Driven in line from below with up to 3.6 N m, this shaft turns a wafer chuck at up to 10,000 rpm and brings it vacuum. Heights are from the upper bearing's top face: two 6002 bearings (15 mm bore, 9 mm wide) have their tops at 0 and -70 mm, with a spacer sleeve between their inner rings; a labyrinth bore of 20.6 mm lies at +1 to +8 mm, and the chuck's underside at +14 mm, with a 12 H7 bore 20 mm deep and a cross slot 4.1 mm wide and 5.5 mm deep for its drive. Vacuum enters at -103 mm between two PTFE lip seals for a 12 mm shaft, which run dry at -86 to -93 and -112 to -119 mm, a coupling with a 12 mm bore grips from -124 to -135 mm, and the motor's shaft ends at -145 mm; 30 a year.

Dry lips on a 12 mm shaft rub at π x 12 x 10,000/60 = 6.3 m/s, so the seal track must be hard as well as rustproof. 17-4PH stainless is turned and drilled soft, then aged to about 44 HRC. Seal track, bearing seats and nose are ground afterwards in one holding, so the chuck runs true to the bearings. Bare, the track would still be too soft: above 4 m/s shaft seals call for at least 55 HRC, and 44 misses that by 11. So once aged, the track is ground to 11.9 mm, hard-chromed and then baked at about 200 °C, as hydrogen from the bath would make steel this hard brittle. Finished to 12 mm in that same holding, it keeps 0.05 mm of chrome at some 65 HRC.

The seats measure 15.005 mm. Between them the shaft is eased to 14.8 mm for the upper bearing's way up. A nut on an M15 x 1 thread clamps both inner rings and the spacer against a 20 mm collar, which also forms the labyrinth's 0.3 mm gap and carries the chuck.

The 11.97 mm nose has an O-ring groove and a cross hole for a 4 mm drive pin. That pin crosses the vacuum bore, which is therefore 7 mm: 12 mm² stay open beside it. The bore ends at a 4 mm cross hole between the seals. At either cross hole, 3,600 N mm over at least 210 mm³ of steel is 17 MPa.

The model, in FreeCAD:

```python
"""Spindle. Hollow from the nose down to the cross hole between the two lip seals. A tommy bar in that hole holds it against the lock nut.
z = 0 is the shaft's lower end, 138 below the upper bearing's top face; CHUCK_TOP, HOUSING_TOP, VACUUM_Z and SPINDLE_Z are heights from the cabinet's floor."""

import FreeCAD as App
import Part
from FreeCAD import Vector

CHUCK_TOP = 885
CHUCK_H = 26
CHUCK_Z = CHUCK_TOP - CHUCK_H
BORE_D = 15
BEARING_W = 9
SEAT_D, SPAN_D, SEAT_LAP = BORE_D + 0.005, BORE_D - 0.2, 4  # seats k5, for bearings with C3 clearance; between them the shaft is eased, and the spacer centres on their ends
RELIEF_W, RELIEF_DEEP = 2, 0.75  # thread relief for a pitch of 1
SPACER_L = 61
LOCK_NUT_H = 5
HOUSING_TOP = 845
LOW_BEARING_Z = HOUSING_TOP - 2 * BEARING_W - SPACER_L
VACUUM_Z = 742
NOSE_D, NOSE_L, SPINDLE_Z, SPINDLE_BORE, DRIVE_PIN_UP, NOSE_RING_UP = 12, 19, 707, 7, 3, 12
COLLAR_R, CROSS_HOLE_D, NOSE_PLAY = 10, 4, 0.03
DRIVE_PIN_HOLE = 3.98
SPINDLE_BORE_END = VACUUM_Z - SPINDLE_Z - 3


def turn(*profile):
    """Revolves a profile of (r, z) about z."""
    points = [Vector(x, 0, z) for x, z in profile]
    face = Part.Face(Part.makePolygon(points + points[:1]))
    return face.revolve(Vector(0, 0, 0), Vector(0, 0, 1), 360)


low, collar, seat = (z - SPINDLE_Z for z in (LOW_BEARING_Z, HOUSING_TOP, CHUCK_Z))
r, nose, thread, top = NOSE_D / 2, (NOSE_D - NOSE_PLAY) / 2, low - LOCK_NUT_H - 1, seat + NOSE_L
a, b = low + BEARING_W + SEAT_LAP, collar - BEARING_W - SEAT_LAP
relief, runout, ring = BORE_D / 2 - RELIEF_DEEP, BORE_D / 2 - 0.3, seat + NOSE_RING_UP

shaft = turn(
    (0, 0), (r - 0.6, 0), (r, 1.5), (r, thread),  # the seal track's finished size, with 0.05 of hard chrome
    (BORE_D / 2 - 0.7, thread), (BORE_D / 2, thread + 0.7), (BORE_D / 2, low - RELIEF_W / 2),  # M15 x 1
    (relief, low - RELIEF_W / 2), (relief, low + RELIEF_W / 2), (SEAT_D / 2, low + RELIEF_W / 2),
    (SEAT_D / 2, a), (SPAN_D / 2, a + 1), (SPAN_D / 2, b - 1), (SEAT_D / 2, b),
    (SEAT_D / 2, collar - RELIEF_W), (runout, collar - RELIEF_W), (runout, collar),  # run-out for the grinding wheel
    (COLLAR_R, collar), (COLLAR_R, seat), (nose, seat),
    (nose, ring - 1), (r - 1.2, ring - 1), (r - 1.2, ring + 1), (nose, ring + 1),  # O-ring 9 x 1.5
    (nose, top - 1), (nose - 0.5, top), (0, top),
)

spindle_bore = Part.makeCylinder(SPINDLE_BORE / 2, top - SPINDLE_BORE_END, Vector(0, 0, SPINDLE_BORE_END))
cross_hole = Part.makeCylinder(CROSS_HOLE_D / 2, 2 * COLLAR_R, Vector(0, -COLLAR_R, VACUUM_Z - SPINDLE_Z), Vector(0, 1, 0))
drive_pin_hole = Part.makeCylinder(DRIVE_PIN_HOLE / 2, 2 * COLLAR_R, Vector(-COLLAR_R, 0, seat + DRIVE_PIN_UP), Vector(1, 0, 0))

result = shaft.cut(spindle_bore).cut(cross_hole).cut(drive_pin_hole)
Part.show(result)
```
